Background: a robot's turret carries a spool of welding wire on its left side. This part holds the spool and the fitting that takes the wire up.

Datum: middle of the turret's vertical pad; x forward, z up, in mm.
- Pad: four M10 threads, 96 apart along x and 48 along z.
- Spool axis, square to the pad, at (-212, 120). Its spindle has four M6 threads on a 76 circle, at 0 and 90°, and is screwed on from behind.
- The spool's middle is 66 outside the spindle's seat.
- The wire fitting stands upright at x = -409, about 280 above the datum, in the plane of the spool's middle. It needs a hole of 20 for its insulating bushes.
- Load: 200 N at the spool's middle.
- 300 a year; spatter.

Pad and spindle lie in parallel planes, so one flat plate joins them; only the fitting needs a face at right angles. That is a tab bent off the same plate, which saves a weld.

The spool pulls 66 mm outside the plate and so bends and twists it: 200 x 0.066 = 13 N m. On 8 mm of S235, in an arm about 90 mm wide, that gives some 14 MPa in bending. The thickness is there for stiffness, so the wire keeps its line to the fitting.

The tab is 54 mm wide, bent outward with a 9.6 mm inner radius. Its 20 mm hole lies 56 mm past the bend, which puts it in the spool's middle plane. A notch beside the bend keeps it from tearing the plate.

The pad's holes are 11 mm and the spindle's 6.6. The piece is laser cut, bent and powder coated.

The part in build123d (millimetres):

```python
"""Near spool bracket. Here x is forward and y is up, and the middle of the turret's pad is at (102, 274).
z points toward the turret: the plate's outer face is z = 0, its face on the pad z = 8, and the tab stands out toward -z."""

import math
from build123d import *

NEAR_PAD = (116, (102, 274))
PAD_SCREWS = (96, 48)
BRACKET_T = 8
NEAR_SPOOL = (-110, 394)
SPINDLE_PCD = 76
NEAR_TAB = ((-280, 538), (-334, 538))
NEAR_HOLE = 56
INSULATOR = (20, 3)  # bush in that hole: across, its flange's thickness
BEND_RADIUS = 1.2  # inner, in thicknesses
CLEAR = {3: 3.4, 4: 4.5, 5: 5.5, 6: 6.6, 8: 9.0, 10: 11.0, 12: 13.5, 16: 18.0}
FLATS = {"X": Plane.YZ, "Y": Plane.XZ, "Z": Plane.XY}


def polar(r, angle, centre=(0, 0)):
    return centre[0] + r * math.cos(math.radians(angle)), centre[1] + r * math.sin(math.radians(angle))


def ring(pcd, count, start=0, centre=(0, 0)):
    return [polar(pcd / 2, start + k * 360 / count, centre) for k in range(count)]


def grid(w, h, centre=(0, 0)):
    return [(centre[0] + i * w / 2, centre[1] + j * h / 2) for i, j in ((1, 1), (-1, 1), (-1, -1), (1, -1))]


def flat(axis, level):
    """The plane square to that axis; sketches on it read (y, z), (x, z) or (x, y)."""
    return FLATS[axis].offset(-level if axis == "Y" else level)


def outline(corners):
    """A face through corners (u, v) or (u, v, radius)."""
    shape = Face(Wire.make_polygon([(*c[:2], 0) for c in corners]))
    for u, v, radius in (c for c in corners if len(c) > 2):
        shape = shape.fillet_2d(radius, [shape.vertices().sort_by_distance((u, v, 0))[0]])
    return shape if shape.normal_at().Z > 0 else -shape


def oblong(u0, u1, v0, v1, radius=0):
    return outline([(u, v, radius)[:3 if radius else 2] for u, v in ((u0, v0), (u1, v0), (u1, v1), (u0, v1))])


def disc(d, centre=(0, 0)):
    return Face(Wire.make_circle(d / 2, Plane((*centre, 0))))


def holed(sketch, d, at):
    return sketch - [disc(d, p) for p in at]


def slab(sketch, axis, start, end, taper=0, mode=Mode.ADD):
    """Extrudes a sketch between two levels of an axis; taper is the draft toward the end."""
    way = Vector(*(a == axis for a in "XYZ")) * (end - start)
    faces = [flat(axis, start) * f for f in sketch.faces()]
    extrude([f if f.normal_at().dot(way) > 0 else -f for f in faces], abs(end - start), taper=taper, mode=mode)


def blank(sketch, t):
    """A piece cut from sheet."""
    slab(sketch, "Z", 0, t)


def flange(a, b, t, legs, holes=(), skew=(0, 0)):
    """Bends a strip off the edge from a to b of a blank, which lies to the left of it. legs: (angle, straight length).
    holes, in the first leg: (d, from the bend, from its middle). skew: how far the corners of its end lie toward b."""
    along = Vector(*b) - Vector(*a)
    at = Plane((*a, t / 2), x_dir=(along.Y, -along.X, 0), z_dir=-along).location
    for k, (angle, length) in enumerate(legs):
        radius = math.copysign((BEND_RADIUS + 0.5) * t, angle)
        cross = at * (Plane.YZ * oblong(-t / 2, t / 2, -along.length, 0))
        revolve(cross, Axis(at * Pos(0, radius) * Rot(0 if angle > 0 else 180, 0, 0)), abs(angle))
        at = at * Pos(0, radius) * Rot(0, 0, angle) * Pos(0, -radius)
        leg = outline([(0, 0), (length, -skew[0]), (length, -along.length - skew[1]), (0, -along.length)])
        for d, out, aside in holes if k == 0 else ():
            leg = holed(leg, d, [(out, -along.length / 2 - aside)])
        extrude([at * (flat("Y", 0) * f) for f in leg.faces()], t / 2, both=True)
        at = at * Pos(length, 0)


def spool_bracket(corners, pad, spool, tab, angle, hole):
    blank(holed(holed(outline(corners), CLEAR[10], grid(*PAD_SCREWS, pad)), CLEAR[6], ring(SPINDLE_PCD, 4, 0, spool)) - disc(12, spool), BRACKET_T)
    flange(*tab, BRACKET_T, [(angle, hole + 22)], [(INSULATOR[0], hole, 0)])


(x0, z), (x1, _) = NEAR_TAB
with BuildPart() as bracket:
    spool_bracket([(174, 233, 12), (174, 318, 12), (30, 318, 40), (-40, 425, 40), (-205, 535, 20), (-205, 590, 8), (-258, 590, 14), (x0 + 10, z - 10, 3), (x0, z - 10, 3),
                   *NEAR_TAB, (x1, 480, 20), (-165, 335, 40), (-10, 233, 40)], NEAR_PAD[1], NEAR_SPOOL, NEAR_TAB, -90, NEAR_HOLE)

result = bracket.part
```
